- Two of these two-lobed rotors, 90° apart, move the gas in a Roots vacuum booster: at least 3,300 m³/h at 2,930 rpm.
- They turn on centres 152.4 mm apart in 250 mm bores, in a chamber 382 mm long, and may never touch anything.
- Stations count from mid-chamber. The shaft has two seats, each 57 mm long between 129 and 186 mm: 43.05 mm at the gear end and 42.05 mm at the drive end, both js5. A 47 x 5 mm collar at the gear end, its inner face at 186.2 mm, is the stop.
- The shaft is held lengthwise at the gear end and slides at the drive end.
- Load: 80 mbar across the rotor, 0.008 MPa × 249 × 381 = 760 N; torque 18 N m, 45 N m at starting.
- Rotors may be at 135 °C in a housing at 5 °C. Clean gas, down to 0.001 mbar.
- Quantity: 800 a year.

Clearance is the only seal here, so the sizes come from heat growth.

- **Length:** 380.9 mm, placed with 0.3 mm at the gear end and 0.8 mm at the drive end. Growth is 381 × 130 × 12e-6 = 0.59 mm, toward the drive end.
- **Profile:** 249.2 mm across, 0.4 mm from the bore; growth takes 0.19 mm. The lobes run 0.28 mm apart on their flanks. Between tip and waist this eases to 0.45 mm, because both rotors grow toward each other there, by 0.24 mm. Each tip carries a 6 mm strip.
- **Bore:** 43 mm, stepping to 42 mm for the last 62 mm, so the shaft's leading seat passes freely.
- **Material:** only about 6 mm of iron surrounds the bore at the waist. The tightest fit stretches it by 0.056 / 42, up to 227 MPa at 170 GPa. That is too much for grey iron, so it is ductile.
- **Hollows:** sand cast round two 84 mm cores, which save about 28 kg. The 44 mm mouths have seats for pressed plugs.

Profile and bore are cut in one set-up, then the rotor is balanced.

CAD program (OpenSCAD, mm):

```openscad
// Rotor. z runs along the shaft toward the drive end; z = 0 is the rotor's gear-end face, 190.7 mm from mid-chamber.

$fn = 96;
eps = 0.01;

CENTRES = 152.4;
HALF = CENTRES / 2;
EDGE_ROUND = 3;
LEAD_IN = 1;
HOUSING_END = 191;
BORE_R = 125;
TIP_GAP = 0.4;
LOBE_GAP = 0.28;
GEAR_END_GAP = 0.3;
DRIVE_END_GAP = 0.8;
ROOT_GAP = 0.45;  // between a tip and the mate's waist, where hot rotors close in twice as far as on their flanks
ROTOR_R = BORE_R - TIP_GAP;
ROTOR_L = 2 * HOUSING_END - GEAR_END_GAP - DRIVE_END_GAP;
ROTOR_AT = GEAR_END_GAP - HOUSING_END;
TIP_STRIP_W = 6;
TIP_STRIP_H = 1;
CORE_D = 84;
CORE_AT = 73;
CORE_MOUTH = 44;
CORE_CORNER = 10;
ROTOR_END_WALL = 12;
CORE_PLUG_D = 48;
CORE_PLUG_T = 8;
CORE_PLUG_SUNK = 1;
ROTOR_SEAT = 42;
COLLAR_SEAT = 43;
ROTOR_SEAT_AT = 129;
COLLAR_RECESS = 47.5;
COLLAR_SUNK = 4.5;
BORE_STEP = ROTOR_SEAT_AT - ROTOR_AT - LEAD_IN;

WAIST_STEPS = 64;
TIP_STEPS = 72;

function polar(radius, angle) = radius * [cos(angle), sin(angle)];

tip = ROTOR_R + LOBE_GAP / 2;
centre = (tip * tip - HALF * HALF) / (2 * (tip - polar(HALF, 45)[0]));

function waist(angle) =
    let (
        mate = polar(CENTRES, angle) + polar(centre, 2 * angle + 90),
        eased = (ROOT_GAP - LOBE_GAP) * pow(cos(2 * angle), 4),
        toward = polar(HALF, angle) - mate
    )
    mate + toward / norm(toward) * (tip - centre + LOBE_GAP / 2 + eased);

// Two round lobes along x, and between them the waists that the mate's lobes generate, eased toward their roots.
module lobe_outline() {
    flank = [
        for (k = [0 : WAIST_STEPS])
            let (s = 2 * k / WAIST_STEPS - 1)
            waist(90 + 45 * (0.15 * s + 0.85 * pow(s, 3)))
    ];

    // the arc from the flank's end, over the tip at -x, to the other flank
    end = flank[WAIST_STEPS];
    arc_x = (end * end - ROTOR_R * ROTOR_R) / (2 * (ROTOR_R + end[0]));
    start = atan2(end[1], end[0] - arc_x);
    lobe = [
        for (i = [1 : TIP_STEPS - 1])
            [arc_x, 0] + polar(ROTOR_R + arc_x, start + (360 - 2 * start) * i / TIP_STEPS)
    ];

    half = concat(flank, lobe);
    difference() {
        polygon(concat(half, [for (p = half) -p]));
        // a flat on each side leaves the tip strip
        for (x = [-1, 1], y = [-1, 1])
            translate([x * ROTOR_R, y * 2 * TIP_STRIP_W])
                square([2 * TIP_STRIP_H, 3 * TIP_STRIP_W], center = true);
    }
}

// The hollow of a lobe. Its mouths are small, so that the end walls take the plugs' grip and the lobe keeps its form.
module lobe_core() {
    slope = EDGE_ROUND / (CORE_D / 2 - CORE_MOUTH / 2);
    corner_r = CORE_D / 2 - CORE_CORNER;
    corner_z = ROTOR_END_WALL + slope * (corner_r - CORE_MOUTH / 2)
        + CORE_CORNER * sqrt(1 + slope * slope);

    rotate_extrude() {
        square([CORE_MOUTH / 2, ROTOR_L]);
        hull() {
            translate([0, ROTOR_END_WALL])
                square([CORE_MOUTH / 2, ROTOR_L - 2 * ROTOR_END_WALL]);
            for (z = [corner_z, ROTOR_L - corner_z])
                translate([corner_r, z])
                    circle(CORE_CORNER, $fn = 48);
        }
    }
}

module shaft_bore() {
    edge = LEAD_IN / 2;
    wide = COLLAR_SEAT / 2;
    narrow = ROTOR_SEAT / 2;

    rotate_extrude()
        polygon([
            [0, -eps],
            [COLLAR_RECESS / 2, -eps],
            [COLLAR_RECESS / 2, COLLAR_SUNK],
            [wide + edge, COLLAR_SUNK],
            [wide, COLLAR_SUNK + edge],
            [wide, BORE_STEP],
            [narrow, BORE_STEP],
            [narrow, ROTOR_L - edge],
            [narrow + edge, ROTOR_L],
            [narrow + edge, ROTOR_L + eps],
            [0, ROTOR_L + eps]
        ]);
}

module rotor() {
    difference() {
        linear_extrude(ROTOR_L) lobe_outline();
        shaft_bore();
        for (x = [-CORE_AT, CORE_AT])
            translate([x, 0, 0]) {
                lobe_core();
                for (z = [0, ROTOR_L])
                    translate([0, 0, z])
                        cylinder(h = 2 * (CORE_PLUG_T + CORE_PLUG_SUNK), r = CORE_PLUG_D / 2, center = true);
            }
    }
}

rotor();
```
